When our toy stunt car noses into the floor or tips onto its tail, a small roller should touch first and let it run on. Please design that roller.

Datum is the roller's axis and middle plane. It sits on a steel pin, 2 mm across and 14 mm long, knurled in the middle. The pin turns in 2.2 mm holes of two lugs, and roller and pin must turn together. The lugs' inner faces stand 3.35 mm to each side of the middle plane, and their ends are rounded to 3.3 mm round the axis. The body's nearest wall behind the roller is 5.5 mm from the axis.

The worst load is 30 N, square to the axis. Expect dust, carpet fibres and some water. We need 200,000 a year.

The roller has to stand proud of lugs with a 3.3 mm radius and still clear a wall at 5.5 mm. A radius of 5 mm gives 1.7 mm of reach and 0.5 mm of clearance. At 6 mm wide it has 0.35 mm of play to each lug.

I mould it in acetal, which slides well against the lugs and takes up little water. A solid disc would be thick enough to sink, so a ring-shaped recess in each face leaves a hub, a 1.6 mm web and a rim of about 1.5 mm. The part is symmetrical, so the mould parts in its middle plane.

The bore is 1.94 mm, which grips the knurl with 0.06 mm of interference and has a lead-in at both ends. Between the lead-ins 5.6 mm of bore bear on the pin, so under 30 N the pin presses on it with only 30 / (2 x 5.6) = 2.7 MPa. The rim's edges have a 1 mm radius, so that they ride over carpet.

CAD program (FreeCAD, mm):

```python
"""Skid roller."""

import math
import FreeCAD as App
import Part
from FreeCAD import Vector

PIN_D = 2
GRIP = 0.06  # interference of a moulded bore; what it grips is knurled, or shut in besides
SIDES = (1, -1)  # the roller's two faces, toward +z and -z


def tan(degrees):
    return math.tan(math.radians(degrees))


def turned(profile):
    """A profile (r, z) revolved about the z axis."""
    points = [Vector(r, 0, z) for r, z in profile]
    face = Part.Face(Part.makePolygon(points + points[:1]))
    solid = face.revolve(Vector(0, 0, 0), Vector(0, 0, 1), 360)
    if solid.Volume < 0:  # a profile drawn the other way round turns inside out
        solid.reverse()
    return solid


def bore(d, z0, z1):
    """A through bore with a lead-in at both ends."""
    return turned([(0, z0 - 0.1), (d / 2 + 0.3, z0 - 0.1), (d / 2, z0 + 0.2), (d / 2, z1 - 0.2), (d / 2 + 0.3, z1 + 0.1), (0, z1 + 0.1)])


def dish(inner, outer, face, floor):
    """The ring-shaped recess that leaves the roller its hub, web and rim."""
    lean = abs(face - floor) * tan(1.5)
    return turned([(inner, face), (outer, face), (outer - lean, floor), (inner + lean, floor)])


SKID_R = 5
SKID_HALF = 3

roller = Part.makeCylinder(SKID_R, 2 * SKID_HALF, Vector(0, 0, -SKID_HALF))
roller = roller.makeFillet(1, [e for e in roller.Edges if isinstance(e.Curve, Part.Circle)])
roller = roller.cut([dish(2, 3.5, way * (SKID_HALF + 0.1), way * 0.8) for way in SIDES] + [bore(PIN_D - GRIP, -SKID_HALF, SKID_HALF)])

result = roller.removeSplitter()
Part.show(result)
```
